Hold a ball bearing, 30 × 62 × 16 mm, in its housing against the thrust of a bevel gear in a robot's wrist. The bearing's outer ring lies flush with a machined face Ø92, which has four M5 threads, 11 mm deep, on a Ø73 circle. The gear pushes the bearing out of this face with about 200 N at peak torque. A Ø36 shaft turns through the middle, and the bearing's seal reaches out to Ø53 and must not be touched. The place is filled with fluid grease. 1,000 a year are wanted.

Two hundred newtons on a flat face need no more than a washer-like plate, laser cut from S235 with no machining afterwards.

The bore is Ø55. It clears the seal by 1 mm all round and still laps the Ø62 outer ring by 3.5 mm. The turning shaft has 9.5 mm of room.

Outside it is Ø88, which stays within the machined face and leaves 4.75 mm of metal beyond the Ø5.5 screw holes. At 3 mm thick, an M5 × 12 screw still has 9 mm in its thread. Each screw carries only 50 N of thrust, so four are ample.

The part in CadQuery (millimetres):

```python
"""Bearing retainer."""

import math
import cadquery as cq

CLEAR = {3: 3.4, 4: 4.5, 5: 5.5, 6: 6.6, 8: 9, 10: 11, 12: 13.5, 16: 17.5, 20: 22, 24: 25}


def spaced(count, first=None):
    return tuple((180 / count if first is None else first) + k * 360 / count for k in range(count))


CART_CIRCLE = 73
B6206 = (30, 62, 16)
RETAINER_D, RETAINER_T = 88, 3


def polar(r, angle, x=0, y=0):
    return x + r * math.cos(math.radians(angle)), y + r * math.sin(math.radians(angle))


def circle_of(circle, angles):
    return [polar(circle / 2, a) for a in angles]


CART_SCREWS = circle_of(CART_CIRCLE, spaced(4))

result = (
    cq.Workplane("XY")
    .circle(RETAINER_D / 2)
    .circle((B6206[1] - 7) / 2)
    .pushPoints(CART_SCREWS)
    .circle(CLEAR[5] / 2)
    .extrude(RETAINER_T)
)
```
